Please design the rear support between the two base boards of a table-top icing machine. It also holds the power supply. We need 50 a year.

Datum: x = 0 on the machine's centre line, z = 0 on the lower board's top face. The upper board's underside is at z = 103. Both boards are 18 mm thick and have holes for 4 × 40 wood screws at x = −75, −25 and 85.

An ATX supply, 150 × 86 mm and 1.3 kg, stands against the front face, centred on x = 75 with its foot at z = 0. Its 6-32 screws, 22 mm long, sit at (6, 80), (144, 80), (144, 16) and (30, 6). Its fan, 60 mm across, is at (50, 46). The mains connector, 26 × 20 mm, is centred on (114, 38), and its cord plugs in from behind. The supply's own mains switch is on the same face and must be in reach from behind too.

The machine above weighs about 11.5 kg, shared with other supports. Dry kitchen. Stay between x = −155 and x = 165: a motor cable comes down beyond the first, and beyond the second a brass insert stands 1 mm out of the upper board's underside.

This is a flat wall with one large opening, so I rout it from 18 mm MDF, 274 × 103 mm, and drill both long edges. The supply screws pass through 18 mm and still enter the case by about 4 mm.

One opening, 120 × 46 mm, serves fan, mains connector and switch together. Its lower edge is at z = 26, and that height is squeezed from both sides. The connector's underside is at 28, which leaves 2 mm. Below, a 40 mm screw through an 18 mm board reaches z = 22 at x = 85, which leaves 4 mm between its point and the sill. A lower sill would thin that wood; a higher one would foul the plug. The price is that the wall covers the top and bottom of the fan's circle. The brief doesn't say where the switch sits. Above the connector the opening has 24 mm for it, from z = 48 to 72; check that on the supply before routing.

The edge pilots are 2.8 mm across and 22.5 mm deep, just past the screw's point, so the board's edge is less likely to split. The opening's corners have a 5 mm radius for the router. The supply's holes are 4.5 mm, which gives its 3.5 mm screws some room to line up.

CAD program (CadQuery, mm):

```python
"""Rear riser. It also carries the supply, whose fan, inlet and switch look out through it."""

import cadquery as cq

MDF = 18
ROUTER_R = 4  # the router bit; inside corners are made 1 mm larger
CLEAR = {2.2: 2.4, 2.9: 3.2, 3: 3.4, 4: 4.5, 4.2: 4.5, 5: 5.5, 6: 6.6}
PILOT = {2.2: 1.7, 2.9: 2.2, 3: 2.1, 4: 2.8, 4.2: 3.0, 4.8: 3.5}
FOOT_H = 4
SUB_TOP = FOOT_H + MDF
BASE_TOP = 143
RISER_H = BASE_TOP - MDF - SUB_TOP
REAR_RISER_Y, REAR_RISER_X = 176, (-110, 164)
SPINE_X = -70
STAND_SCREWS = [(SPINE_X, -60), (SPINE_X, 70), *((x, REAR_RISER_Y) for x in (-75, -25, 85))]
PSU_X = 75
PSU_HOLES = [(-69, 80), (69, 80), (69, 16), (-45, 6)]  # ATX pattern, from the middle of its foot
PSU_CUTOUT = (120, 46, 49)  # wide, high, middle above the foot; its sill covers the point of a stand screw
RISER_PILOT = 22.5


def drilled(point, way, d, depth):
    """A blind hole that ends in a twist drill's point; way is 1 in a face that looks up, -1 in one that looks down."""
    return (
        cq.Workplane("XZ", origin=point)
        .polyline([(0, 0), (d / 2, 0), (d / 2, -way * depth), (0, -way * (depth + 0.3 * d))])
        .close()
        .revolve(360, (0, 0), (0, 1))
    )


riser = (
    cq.Workplane("XY", origin=(REAR_RISER_X[0], 0, 0))
    .box(REAR_RISER_X[1] - REAR_RISER_X[0], MDF, RISER_H, centered=(False, True, False))
)

cutout = (
    cq.Workplane("XY", origin=(PSU_X, 0, PSU_CUTOUT[2]))
    .box(PSU_CUTOUT[0], 2 * MDF, PSU_CUTOUT[1])
    .edges("|Y")
    .fillet(ROUTER_R + 1)
)
psu_holes = (
    cq.Workplane("XZ", origin=(PSU_X, 0, 0))
    .pushPoints(PSU_HOLES)
    .circle(CLEAR[4] / 2)
    .extrude(MDF, both=True)
)
riser = riser.cut(cutout).cut(psu_holes)

for z, way in ((0, -1), (RISER_H, 1)):
    for x, _ in STAND_SCREWS[2:]:
        riser = riser.cut(drilled((x, 0, z), way, PILOT[4], RISER_PILOT))

result = riser
```
